Vertical shaft from an electric motor down to the bevel pinion in a boat's steerable leg. Heights in mm above the propeller's axis.

- Pinion: bore 20, from 45 to 80, keyed 6 x 6. Below the bore is a floor with an 11 mm hole, and a nut seats under it at 28. It is shimmed on assembly, so it must come off without a press, from below.
- A 25 mm sleeve and the shim fill the space between pinion and bearing.
- Bearing: 20 x 52 x 22.2, from 161.8 to 184. It locates the shaft and goes on from below.
- Needle bearing: 35 x 47 x 17, from 50 to 67, round the pinion's hub. It takes the pinion's side force close to the teeth.
- Lip seal for a 22 mm shaft, from 191 to 198, lowered over the shaft from above.
- A fixed tube of 25 mm bore surrounds the shaft from 198 to 473.
- Motor rotor: bore 20, from 482 to 532, keyed 6 x 6, slides on from above.
- 66 Nm peak at 5,800 rpm, reversing, plus bending from the overhung pinion.
- Gear oil below the seal. 25 a year.

Everything slides on from one end or the other, so I build the shaft around a single 27 mm collar above the bearing. From below come bearing, shim, sleeve and pinion, and one M10 nut clamps them all against the collar. Only the bearing's last 22 mm is a press fit, at 20.01; below it the shaft is 19.98, so the pinion comes off by hand for shimming.

Above the collar a ground 22 mm track meets the seal. The shank over it is 21 and the rotor's seat 19.98, so the lip comes down without scraping and nothing is pressed across its track.

The keyways are the weak sections. With 16.5 left beside the slot, 66 Nm twists the shaft with 16 x 66,000 / (π x 16.5³) = 75 MPa, and the pinion bends it on every turn. That calls for fatigue strength, so it is 17-4PH, turned from both ends and ground between centres.

The part in build123d (millimetres):

```python
"""Drive shaft. Z points up from 172 above the propeller's axis: add 172 to Z for the brief's heights."""

from build123d import *

CUT = Mode.SUBTRACT
DRIVE_SHAFT_D = 20
SHAFT_FOOT = [(4, -158), (5, -157), (5, -126), (9, -126), (9.99, -124), (9.99, -11.2), (10.006, -10.2), (10.006, 12), (13.5, 12)]
SHAFT_HEAD = [(9, 350), (9.99, 348), (9.99, 304), (10.5, 302), (10.5, 38), (11, 35), (11, 16), (13.5, 16)]
KEYS = {"pinion": (6, 6, 28, 3.5, -109), "motor": (6, 6, 28, 3.5, 330), "crown": (8, 7, 32, 4, 35), "propeller": (8, 7, 50, 4, 192), "wheel": (14, 9, 56, 5.5, 255),
        "winch": (8, 7, 50, 4, 191), "servo": (8, 7, 45, 4, 264)}


def outline_face(outline):
    groups = [[Vector(p) for p in item] if isinstance(item, list) else [Vector(item)] for item in outline]
    edges = [Edge.make_spline(group) for group in groups if len(group) > 1]
    edges += [Edge.make_line(a[-1], b[0]) for a, b in zip(groups, groups[1:] + groups[:1]) if (a[-1] - b[0]).length > 1e-6]
    face = Face(Wire(edges))
    return face if face.normal_at().Z > 0 else -face


def spun(outline, plane=Plane.XY, mode=Mode.ADD):
    """Revolves a (radius, length) outline about the plane's Z."""
    revolve(plane.location * (Plane.XZ * outline_face(outline)), Axis(plane.origin, plane.z_dir), mode=mode)


def key_seat(name, radius):
    """A closed keyway on the +X side of a shaft along Z."""
    width, _, length, depth, middle = KEYS[name]
    seat = Solid.make_box(depth + 1, width, length, Plane((radius - depth, -width / 2, middle - length / 2)))
    add(seat.fillet(width / 2 - 0.001, seat.edges().filter_by(Axis.X)), mode=CUT)


with BuildPart() as shaft:
    spun([(0, SHAFT_FOOT[0][1]), *SHAFT_FOOT, *SHAFT_HEAD[::-1], (0, SHAFT_HEAD[0][1])])
    key_seat("pinion", DRIVE_SHAFT_D / 2)
    key_seat("motor", DRIVE_SHAFT_D / 2)

result = shaft.part
```
